This sheet belongs to the outer ring of a servo motor's stator, which closes the magnetic path behind twelve wound teeth.

What it meets:
- twelve teeth, 3.8 mm wide, equally spaced, with square ends 25.2 mm from the axis;
- coil formers between yoke and air gap, whose flat outer flanges, with paper behind them, end 24.13 mm from the axis;
- an aluminium housing bored to 54 mm, which must grip the ring and carry its heat away, also at 100 °C.

The ring is pushed over the teeth from one end after the coils are on. The stack is 40 mm long, its sheets are insulated from each other, and the flux alternates at 270 Hz. Production is 2,000 motors a year.

Half of each tooth's flux turns either way into the yoke, so the ring needs at least half a tooth, 1.9 mm, between teeth. It has 2.1 mm at its thinnest there.

The inside has twelve flats at 24.2 mm, just clear of the coil formers. A slot in each flat takes a tooth end about 1 mm deep; its floor at 25.17 mm presses on the tooth by 0.03 mm, which leaves hardly any air in the joint.

The outside is 54.09 mm, and the heated housing shrinks onto it. At 100 °C aluminium outgrows the iron by 54 × 80 × 11.5×10⁻⁶ = 0.05 mm, so the ring is still gripped.

The sheet is M400-50A, 0.5 mm thick, with bonding varnish. A compound die cuts inside and outside in one stroke, which keeps slots and rim concentric.

The part in CadQuery (millimetres):

```python
"""Yoke lamination."""

import math
import cadquery as cq

tight = 0.03  # interference of a press fit
stator_d = 54
lamination_t = 0.5
slots = 12
tooth_w = 3.8
tooth_end = 25.2
yoke_d, yoke_flat = stator_d + 0.09, 24.2


def lean(length, angle):
    return length * math.tan(math.radians(angle))


def turned_by(points, angle):
    c, s = math.cos(math.radians(angle)), math.sin(math.radians(angle))
    return [(x * c - y * s, x * s + y * c) for x, y in points]


def all_round(half):
    """A tooth's half outline, from the slot's middle to the tooth's, mirrored and repeated for each slot."""
    whole = [*[(x, -y) for x, y in half], *half[::-1]]
    return [p for k in range(slots) for p in turned_by(whole, 360 * k / slots)]


yoke_outline = all_round([(yoke_flat, lean(yoke_flat, 180 / slots) - 0.5), (yoke_flat, tooth_w / 2), (tooth_end - tight, tooth_w / 2)])

lamination = (
    cq.Workplane("XY")
    .circle(yoke_d / 2)
    .polyline(yoke_outline)
    .close()
    .extrude(lamination_t)
)

result = lamination
```
